- Stiffens the base of an underwater manipulator arm, which is two parallel plates, against racking sideways.
- The plates are 10 mm thick, with 87 mm between their inner faces.
- At each rib, both plates have two 9 mm holes, 52 mm apart across the arm, and a 5 mm pin hole midway. These holes are the datum.
- The arm's peak moment of 230 N m can act as roll. The plates' mid-planes are 97 mm apart, so 2.4 kN must pass from one plate to the other through two ribs. It comes in at the arm's slewing pivot, 214 mm ahead of the front rib, and the ribs are 202 mm apart: the front one takes 4.9 kN, and the rear one 2.5 kN the other way.
- On one side an actuator swings to within 39 mm of the middle hole.
- Must not shift under reversing load. Salt water, zinc-protected.
- Eight a year.

Racking is shear in the rib's own plane, so a flat wall on edge between the plates does the job better than round posts. It is milled from 6061-T6 and anodised.

The wall is 70 mm wide, 87 mm high and 15 mm thick. That thickness leaves 3.5 mm beside each M8 thread. Two threads, 17 mm deep, enter each edge. Between them a 5 mm hole takes a spring pin, which locates the rib and carries shear, so that the screws needn't slip to find their load.

The front rib's 4.9 kN acts over 87 mm and makes 426 N m. Even if one edge took it all, the 52 mm between screws would turn it into 8.2 kN per screw. Each M8 is therefore tightened to 10 kN, so that the joint stays shut.

A 35 mm window in the middle saves about 40 g. It stops 12 mm short of the pin holes.

The part in build123d (millimetres):

```python
"""Base rib. x runs across the arm from the pin holes, and y from plate to plate, with 0 midway. z = 0 is one face of the wall; the holes' axes lie at z = 7.5."""

from build123d import *

PLATE_IN = 43.5
PLATE_OUT = 53.5
PLATE_T = PLATE_OUT - PLATE_IN
RIB_L = 70
WEB_T = 15
RIB_SCREWS = (-26, 26)
RIB_PINS = (0,)
SPRING_PIN_D, SPRING_PIN_L = 5, 22
DOWN = (Align.CENTER, Align.CENTER, Align.MAX)
PITCH = {3: 0.5, 4: 0.7, 5: 0.8, 6: 1, 8: 1.25, 10: 1.5, 12: 1.75}


def facing(point, way):
    """A place whose z points along way."""
    return Plane(point, z_dir=way).location


def drilled(d, depth):
    Cylinder(d / 2, depth, align=DOWN, mode=Mode.SUBTRACT)


def tapped(d, depth, pitch=None, pilot=None):
    """A thread down from the current places, and its tapping drill beyond."""
    pitch = pitch or PITCH[d]
    drilled(d, depth)
    drilled(round((d - pitch) * 20) / 20, pilot or depth + 3 * pitch)


length = RIB_L
screws = RIB_SCREWS
pins = RIB_PINS

edges = lambda row: [facing((x, s * PLATE_IN, WEB_T / 2), (0, s, 0)) for x in row for s in (-1, 1)]
with BuildPart() as wall:
    with BuildSketch():
        RectangleRounded(length, 2 * PLATE_IN, 1)
        with Locations(*[(x, 0) for x in pins]):
            Circle(min(length / 4, 24), mode=Mode.SUBTRACT)
    extrude(amount=WEB_T)
    with Locations(*edges(screws)):
        tapped(8, 17)
    with Locations(*edges(pins)):
        drilled(SPRING_PIN_D, SPRING_PIN_L - PLATE_T + 2)

result = wall.part
```
